The fixed half of a pivot that lets a robot's front axle roll ±8°. Datum: the pivot axis and this part's front face.

- A plate lies flat on top, 15 mm above the axis. Two M4 x 40 bolts come down at ±11.5 mm and two 3 mm dowels stand up at ±6 mm, all 8 mm behind the front face.
- A 10 mm shoulder screw turns in a bronze bush, 14 mm outside and 15 mm long, which must not creep out.
- Thrust bearings, 24 mm across, press on the front and rear faces with 1 kN. At most 17 mm is free between them.
- The moving half carries two 4 mm pins, at rest ±16.6 mm sideways and 10 mm above the axis, reaching 3 mm behind the front face. This part must stop them at 8°, against 230 N: one front wheel hangs free and the other carries 44 N, 93 mm from the axis.
- The axle bends the joint with 2.5 N m.
- 2,000 a year; indoor dust.

Length along the axis comes from the bush: 15 mm plus a 1 mm lip makes 16 mm. The bush is pressed into a 14 mm bore from the front until it meets the lip, and the front thrust bearing then shuts it in. The lip's 11 mm hole clears the screw.

Milled 6061-T6, 40 x 30 mm in section, gives flat bearing faces and accurate bores at this volume without tooling. The 4.5 mm bolt holes leave 2.25 mm of wall beside the bush. Dowel holes are 2.97 mm for a press fit, 4.2 mm deep, with a smaller drilling below.

Both upper front corners are cut back 4 mm, which clears the 3 mm reach of the pins. The ledge left behind is the stop. At 8° a pin's centre drops to 10 cos 8° - 16.6 sin 8° = 7.6 mm; less its 2 mm radius, the ledge lies 5.6 mm above the axis. A 5 mm inner corner lets an ordinary end mill cut it.

The model, in FreeCAD:

```python
"""Rear block."""

from math import cos, radians, sin

import FreeCAD as App
import Part
from FreeCAD import Vector

M4_CLEAR = 4.5
LEAD_IN = 0.4
BLOCK_W, BLOCK_H = 40, 30
REAR_BLOCK_T = 16
BLOCK_BOLT_Y = 11.5
DOWEL_Y = 6
DOWEL_DEEP = 4.2
DOWEL_PRESS_HOLE = 2.97
DOWEL_DRILL = 2.8
DOWEL_DRILL_DEEP = 5.5
PIVOT_BUSH_D = 14
PIVOT_BUSH_L = 15
PIVOT_LIP_D = 11
SWING = 8
STOP_D = 4
STOP_Y = 16.6
STOP_Z = 10
LEDGE_Y, LEDGE_R, LEDGE_DEEP = 11.5, 5, 4
LEDGE_Z = STOP_Z * cos(radians(SWING)) - STOP_Y * sin(radians(SWING)) - STOP_D / 2


def pivot_block(thickness):
    """z along the pivot from the rear face, y up."""
    block = Part.makeBox(BLOCK_W, BLOCK_H, thickness, Vector(-BLOCK_W / 2, -BLOCK_H / 2, 0))
    down = Vector(0, -1, 0)
    for side in (-1, 1):
        bolt = Vector(side * BLOCK_BOLT_Y, BLOCK_H / 2 + 1, thickness / 2)
        block = block.cut(Part.makeCylinder(M4_CLEAR / 2, BLOCK_H + 2, bolt, down))
        dowel = Vector(side * DOWEL_Y, BLOCK_H / 2, thickness / 2)
        block = block.cut(Part.makeCylinder(DOWEL_PRESS_HOLE / 2, DOWEL_DEEP, dowel, down))
        block = block.cut(Part.makeCone(DOWEL_PRESS_HOLE / 2 + 0.3, DOWEL_PRESS_HOLE / 2, 0.3, dowel, down))
        block = block.cut(Part.makeCylinder(DOWEL_DRILL / 2, DOWEL_DRILL_DEEP, dowel, down))
    return block


block = pivot_block(REAR_BLOCK_T)
block = block.cut(Part.makeCylinder(PIVOT_LIP_D / 2, REAR_BLOCK_T + 2, Vector(0, 0, -1)))
block = block.cut(Part.makeCylinder(PIVOT_BUSH_D / 2, PIVOT_BUSH_L, Vector(0, 0, REAR_BLOCK_T - PIVOT_BUSH_L)))
block = block.cut(
    Part.makeCone(PIVOT_BUSH_D / 2, PIVOT_BUSH_D / 2 + LEAD_IN, LEAD_IN, Vector(0, 0, REAR_BLOCK_T - LEAD_IN))
)

ledge = Part.makeBox(BLOCK_W, BLOCK_H, LEDGE_DEEP, Vector(LEDGE_Y, LEDGE_Z, REAR_BLOCK_T - LEDGE_DEEP))
ledge = ledge.makeFillet(LEDGE_R, [e for e in ledge.Edges if e.BoundBox.ZLength > LEDGE_DEEP / 2])
block = block.cut(ledge)
block = block.cut(ledge.mirror(Vector(0, 0, 0), Vector(1, 0, 0)))

result = block
Part.show(result)
```
